Design the outer tube of a folding drone arm. Measure from its inner end. There it sits 60 mm deep in a hinge socket with a 39.75 mm bore, where M4 screws from both sides clock it at 22 mm. Two motor clamps with 40.05 mm bores sit at 446 and 504 mm, each with an M4 screw from below that stops it turning. The tube ends 7 mm past the second screw. Every screw ends flush with the tube's inner face. Two rotors, on an axis at 475 mm, lift with up to 375 N. A coiled cable loom 34 mm across lies inside and must not be chafed; rounded plastic bushes, 35.6 mm across where they enter the tube, keep it off the edges at both ends. The arm works in rain and spray drift. 480 a year.

Stiffness and the loom settle the section. The clamps ask for 40 mm outside and the loom needs more than 34 mm inside, so a 2 mm wall leaves a 36 mm bore.

Bending is greatest at the socket's mouth: 375 N × 415 mm = 156 N m. On the end turned to 39.7 mm that is 78 MPa, well within 6061-T6, and the rotor axis rises about 3 mm.

Drawn tube isn't round or true enough for a close socket, so the inner 60.5 mm is turned to 39.7 mm and then runs out to full size over 2 mm, without a sharp step. The rest stays as drawn.

The clocking holes are 4.2 mm. At the hinge they go through both side walls, on the neutral axis, where they cost little strength. At the tip they are in the lower wall only.

The model, in CadQuery:

```python
"""Arm tube. z runs outward from its inner end, and y is up; FOLD_X, TUBE_END and TIP_X are measured from the rotors' axis."""

import cadquery as cq

LEAD_IN = 0.5
TUBE_D, TUBE_WALL = 40, 2
SPIGOT_D, SPIGOT_RUN_OUT = 39.7, 2  # the tube's inner end is turned to fit the hinge socket
FOLD_X, TUBE_END = -485, 36
FOLD_L = 70
FOLD_SEAT = 10
PEG_X, PEG_HOLE = 32, 4.2  # M4 screws clock each tube by holes in its wall, and end flush with its bore
ARM_TUBE_L = TUBE_END - FOLD_X - FOLD_SEAT
TIP_X = 29
TIP_HOLES = [ARM_TUBE_L - TUBE_END + x for x in (-TIP_X, TIP_X)]  # for the clamps' screws, from the tube's inner end


def fold_tube(length):
    """Its end at z = 0 is turned to fit a fold's socket."""
    bore, r, seat = TUBE_D / 2 - TUBE_WALL, SPIGOT_D / 2, FOLD_L - FOLD_SEAT + LEAD_IN
    tube = (
        cq.Workplane("XZ")
        .polyline([(bore, 0), (r - LEAD_IN, 0), (r, LEAD_IN), (r, seat), (TUBE_D / 2, seat + SPIGOT_RUN_OUT), (TUBE_D / 2, length), (bore, length)])
        .close()
        .revolve(360, (0, 0, 0), (0, 1, 0))
    )
    peg_hole = (
        cq.Workplane("YZ")
        .center(0, PEG_X - FOLD_SEAT)
        .circle(PEG_HOLE / 2)
        .extrude(TUBE_D, both=True)
    )
    return tube.cut(peg_hole)


tip_holes = (
    cq.Workplane("XZ")
    .pushPoints([(0, z) for z in TIP_HOLES])
    .circle(PEG_HOLE / 2)
    .extrude(TUBE_D)
)

result = fold_tube(ARM_TUBE_L).cut(tip_holes)
```
